Two guide arms keep a balance's pan carrier upright, and they must be parallel to well under a micrometre. This part carries the upper arm's two rear flexures and lets a fitter move each one down by tiny amounts, left and right separately.

Heights count from its seat, a milled aluminium pad reaching x = ±12, about 7 mm deep, with M3 threads at x = ±6. The flexures are clamped on top at x = ±30 with M3 screws. Their ideal height is 5.00 mm, but neighbouring parts shift it by up to 0.04 mm either way. At x = ±43, adjusting screws with an M5 x 0.5 thread draw the ends down by 0.03 to 0.25 mm, with 4 mm of air below. The threads must never go slack.

Inside the cover there is room to x = ±49.5. The surroundings are aluminium, at 5 to 35 °C. One per balance, 3,000 a year.

A hinge or slide would bring play, so the part bends. It is a plain bar of 6061-T6, 95 x 8 mm, sawn from stock, then milled and tapped. It grows with the aluminium around it.

Fixed in the middle, each side is a cantilever 31 mm long from the pad's edge to the adjuster. The flexure, 18 mm out, moves 0.41 times as far as the end. I make the bar 5.04 mm thick: drawing the end down 0.10 mm then brings the flexure to 5.00. The bar always pulls back on the screws, with about 60 N at that setting, which keeps their threads loaded.

At the full 0.25 mm the pull is about 150 N. The weakest section is at the 3.4 mm seat holes, where 4.6 mm of width is left. It sees at most 240 MPa, under the alloy's yield of about 275.

All six holes run straight through. The top stays one flat face, held to 0.02 mm from the seat.

No single height, held to 0.02 mm, suits every balance, as the permitted draw lowers the flexure by only 0.012 to 0.102 mm. With a height of 5.05 mm, a bar of 5.03 mm would end up 0.022 mm too low where 5.04 is wanted, and one of 5.07 mm would stay 0.008 mm too high where 4.96 is wanted. With 5.04 mm, the thickest bar, 5.06 mm, still comes down to 4.96.

Where an end would be drawn down less than 0.03 mm, a 0.04 mm steel shim goes between seat and bar. The thinnest bar, 5.02 mm, then stands at 5.06, and drawing the end down 0.05 mm brings the flexure to 5.04. The shim covers the whole seat, with holes for the two screws, so the cantilever stays 31 mm long. It lifts both sides, which leaves room for their wanted heights to differ by 0.05 mm; the neighbouring parts keep them within 0.04.

The part in FreeCAD (millimetres):

```python
"""Trim bar. It carries the upper flexures. The adjusters draw its ends down by 0.03 to 0.25, so its own spring takes up their play:
this sets the two guide arms parallel, so that a load reads the same all over the pan. It is drawn straight"""

import FreeCAD as App
import Part
from FreeCAD import Vector

ARM_X = 30
TRIM = (95, 8, 5)
TRIM_SEAT_X = 6
ADJUSTER_X = 43
TRIM_RISE = 0.04  # straight, the trim bar stands this much high, so that the guide arms come parallel with its ends drawn down
HEIGHT = TRIM[2] + TRIM_RISE  # within 0.02; a 0.04 steel shim goes under the bar where an end would be drawn down less than 0.03

bar = Part.makeBox(TRIM[0], TRIM[1], HEIGHT, Vector(-TRIM[0] / 2, -TRIM[1] / 2, 0))
holes = []
for x, d in ((TRIM_SEAT_X, 3.4), (ARM_X, 3), (ADJUSTER_X, 5)):  # clear for M3, tapped M3 and M5 x 0.5
    for side in (-1, 1):
        holes.append(Part.makeCylinder(d / 2, HEIGHT + 2, Vector(side * x, 0, -1)))

result = bar.cut(holes)
Part.show(result)
```
